A 1.1 kg toy boat is pushed and steered by two propellers that turn opposite ways, and this is the one on its right, which drives ahead when it turns anticlockwise seen from astern. It is fixed on the knurled end of a 2 mm stainless shaft, 6.8 mm of which is free for it, and runs in a guard ring of 28 mm inside diameter. The motor turns it directly, with 1.5 mN m at about 5,250 rpm, and the boat should reach 0.3 m/s in fresh water. Weed and sand may hit the blades. The yearly need is 50,000.

With no gear between, the propeller has to suit the motor's speed, so its blades are set flat, at 12°. At 9 mm radius that advances 2π × 9 × tan 12° = 12 mm a turn, or about 1 m/s at 5,250 rpm without slip. This leaves plenty of slip for a blunt hull at 0.3 m/s.

The diameter is 26 mm, 1 mm clear of the guard all round. Three rounded blades, 1 mm thick and up to 10 mm wide, leave open gaps between them when seen along the shaft. The mould can therefore open straight along the axis, with wedges that form the blades' undersides. For this the hub is thickest at the blades, 5.8 mm, and narrows both toward the nose and toward its open end, where it is 5.7 mm. A single taper from the open end to the nose would be plainer, but the hub would then widen from 5.7 mm at the blades to 5.8 mm at its open end, and catch by 0.05 mm a side in the half with the wedges.

Polypropylene bends and springs back when sand or weed hits it, and takes up no water. The hub is 5.8 mm across with a bore of 1.94 mm, which is pressed onto the knurl. The bore ends inside a closed, rounded nose.

CAD program (FreeCAD, mm):

```python
"""Right propeller."""

import FreeCAD as App
import Part
from FreeCAD import Vector

PIN_D = 2.0
KNURL_FIT = 0.06
PROP_D = 26
PROP_PITCH_ANGLE = 12


def pin(x, y, d, z0, z1):
    return Part.makeCylinder(d / 2, z1 - z0, Vector(x, y, z0))


def turned(points):
    """(radius, z) points revolved about z, from the bottom up."""
    cones = [Part.makeCone(r0, r1, z1 - z0, Vector(0, 0, z0))
             for (r0, z0), (r1, z1) in zip(points, points[1:])]
    return cones[0].multiFuse(cones[1:])


def blades(hand, z0, z1):
    """Three ellipses, each from z0 to z1 across its pitched plane."""
    outline = Part.Ellipse(Vector(PROP_D / 2 - 5.8, 0, -4), 5.8, 5)
    column = Part.Face(Part.Wire(outline.toShape())).extrude(Vector(0, 0, 10))
    plate = Part.makeBox(20, 24, z1 - z0, Vector(0, -12, z0))
    plate.rotate(Vector(0, 0, 0), Vector(1, 0, 0), hand * PROP_PITCH_ANGLE)
    blade = column.common(plate)
    return [blade.rotated(Vector(0, 0, 0), Vector(0, 0, 1), 120 * k) for k in range(3)]


def make_propeller(hand):
    hub = turned([(2.85, -3.5), (2.9, 0), (2.8, 2.6), (1.6, 4.6), (0.8, 5)])  # thickest at the blades, where the mould parts
    propeller = hub.multiFuse(blades(hand, -0.5, 0.5))
    propeller = propeller.cut(pin(0, 0, PIN_D - KNURL_FIT, -4, 3.2))
    return propeller.removeSplitter()


result = make_propeller(-1)
Part.show(result)
```
